When a cabinet heater is pushed onto its rail, this part gives way and then locks behind the rail's lower lip. Heights z are from the unit's lowest level, depths y forward from the face that meets the rail, in mm.

- Rail lip: 1 thick, directly behind that face; edge at z 45.2.
- Plate, y 0 to 2.5, with a window 40.4 wide, z 40.2 to 45.6. It limits the travel.
- Guides on the plate's front: 40.4 apart, 2.5 high, z 16.5 to 45.6.
- Heater body: back at y 11 beside the window, tapering to y 11.3 at the underside, z 16.5.
- Bar across the plate's foot, on its front: y 2.5 to 8, top at z 8.
- Without a rail, the unit is screwed to a wall at y -4.
- Leaf spring: 4.2 deep, y 5.15 to 9.35, crown top at z 42.6, pressing up with 14 N on the rail and 22 N at full travel. It must not slip out.
- Released downward by finger or screwdriver, under the body.
- Nothing below z 0 in any position.
- 20,000 a year.

The whole catch is one profile 40 mm wide, so it moulds simply, parted across its middle, in PA6-GF30 V0.

Its nose is 3 mm thick in a 5.4 mm window, which leaves 2.4 mm of travel. A ramp lets the rail lip push it down. Behind the lip stands a 1.3 mm barb whose slot narrows from 1.3 to 0.9 mm. With the catch upright, a 1 mm lip would jam in it before reaching the bottom. But the spring pushes up in front of the lip and tilts the catch, which opens the slot's bottom to about 1.1 mm, so 0.1 mm of play is left. A slot 0.2 mm narrower from top to bottom would take it out.

A small lip hanging in front of the spring keeps it in place. Lower down, a rib reaches to 0.5 mm from the body's back, so the catch can't lean further away from the plate.

The stem then steps over the bar, which it clears by 0.6 mm at full travel, and under the body to a toe that a finger can pull. The draft thins its 2.5 mm section to 2.1 mm at the ends, so at 22 N it sees at most 22 x 16 / (40 x 2.1² / 6), about 12 MPa. The toe rests at z 3 and stays above zero when drawn.

The model, in OpenSCAD:

```openscad
// Rail catch. The rail's lower lip pushes its ramp aside and is caught by its barb; a finger or screwdriver on its toe draws it down
// z is the height above the unit's lowest level. y runs backward from the heater's middle: the face that meets the rail is at Y_RAIL = 74

$fn = 96;

WALL = 2;
DRAFT = 0.6;
PLAY = 0.15;
BODY = 126;
HALF = BODY / 2;
Z_BASE = 16.5;
BRACKET_T = 2.5;
Y_PLATE = 71.5;
Y_BACK = 78;
Z_RAIL = 62.5;
Y_RAIL = Y_PLATE + BRACKET_T;
RECESS = 35.4;
CATCH_W = 40;
CATCH_T = 3;
CATCH_TRAVEL = 2.4;
CATCH_OVER = 0.8;
BARB_H = 1.3;
BARB_SLOT = [0.9, 1.3];
Y_CATCH = 69;
Y_TOE = 54;
Z_TOE = 3;
Z_HEEL = 11;
LEAF_T = 0.8;
LEAF_B = 4.2;
Z_LEDGE = Z_RAIL - RECESS / 2;
Z_CATCH = Z_LEDGE + CATCH_OVER;

function unit(v) = v / norm(v);
function left(v) = [-v[1], v[0]];
function xy(corner) = [corner[0], corner[1]];

// The points of one corner p between a and b, rounded by r, with both its sides moved inwards by inset.
function corner_points(a, p, b, r, inset) =
    let (
        n1 = left(unit(p - a)),
        n2 = left(unit(b - p)),
        turn = atan2(n1[0] * n2[1] - n1[1] * n2[0], n1 * n2),
        convex = turn > 0,
        shift = convex ? max(r, inset) : -r,
        centre = p + shift * (n1 + n2) / (1 + n1 * n2),
        radius = convex ? -max(r - inset, 0) : r + inset,
        steps = convex && r == 0 ? 0 : ceil(abs(turn) * $fn / 360),
        start = atan2(n1[1], n1[0])
    )
    [for (k = [0:steps])
        let (angle = start + turn * k / max(steps, 1))
        centre + radius * [cos(angle), sin(angle)]];

// A counterclockwise polygon of [x, y] or [x, y, corner radius], moved inwards by inset.
function outline(corners, inset = 0) =
    let (n = len(corners))
    [for (i = [0:n - 1])
        let (c = corners[i])
        each corner_points(xy(corners[(i + n - 1) % n]), xy(c), xy(corners[(i + 1) % n]),
                           len(c) == 3 ? c[2] : 0, inset)];

// A (y, z) outline as wide as width along x; draft narrows it from the middle to both ends.
module pad(corners, width, draft) {
    middle = outline(corners);
    end = outline(corners, width / 2 * tan(draft));
    n = len(middle);
    // a sharp inner corner is one point in the middle and an arc at the ends
    m = [for (p = middle) [for (k = [0:n - 1]) if (middle[k] == p) k][0]];

    polyhedron(
        points = concat(
            [for (p = middle) [0, p[0], p[1]]],
            [for (p = end) [width / 2, p[0], p[1]]],
            [for (p = end) [-width / 2, p[0], p[1]]]
        ),
        faces = concat(
            [[for (i = [n - 1:-1:0]) n + i]],
            [[for (i = [0:n - 1]) 2 * n + i]],
            [for (i = [0:n - 1]) let (j = (i + 1) % n) [m[i], n + i, n + j]],
            [for (i = [0:n - 1]) let (j = (i + 1) % n) if (m[i] != m[j]) [m[i], n + j, m[j]]],
            [for (i = [0:n - 1]) let (j = (i + 1) % n) [m[i], 2 * n + j, 2 * n + i]],
            [for (i = [0:n - 1]) let (j = (i + 1) % n) if (m[i] != m[j]) [m[i], m[j], 2 * n + j]]
        ),
        convexity = 8
    );
}

y_back = Y_PLATE - 0.05;
y_front = HALF + 2 * PLAY;
y_nose = Y_BACK - PLAY;
y_lip = Y_CATCH - LEAF_B - 2 * PLAY;
y_root = Y_RAIL + BARB_SLOT[0];
y_tip = Y_RAIL + BARB_SLOT[1];
z_neck = Z_CATCH - CATCH_T;
z_runner = Z_BASE + 2 * CATCH_TRAVEL;
z_tip = Z_CATCH + BARB_H;
t = BRACKET_T;

nose = [[y_back, z_neck], [y_nose, z_neck], [y_nose, Z_LEDGE + 0.2], [y_tip + 0.25, z_tip], [y_tip, z_tip], [y_root, Z_CATCH]];
spring_seat = [[y_front, Z_CATCH], [y_front, z_neck - LEAF_T], [y_lip, z_neck - LEAF_T], [y_lip, z_neck], [Y_CATCH, z_neck]];
runner = [[Y_CATCH, z_runner + WALL], [y_front, z_runner + WALL], [y_front, z_runner], [Y_CATCH, z_runner]];
toe = [[Y_CATCH, Z_HEEL + t, 1], [y_front - t, Z_HEEL + t, 2], [y_front - t, Z_TOE + t, 1], [Y_TOE, Z_TOE + t + 1, 1],
       [Y_TOE, Z_TOE], [y_front, Z_TOE, 2], [y_front, Z_HEEL, 1], [y_back, Z_HEEL]];

pad(concat(nose, spring_seat, runner, toe), CATCH_W, DRAFT);
```
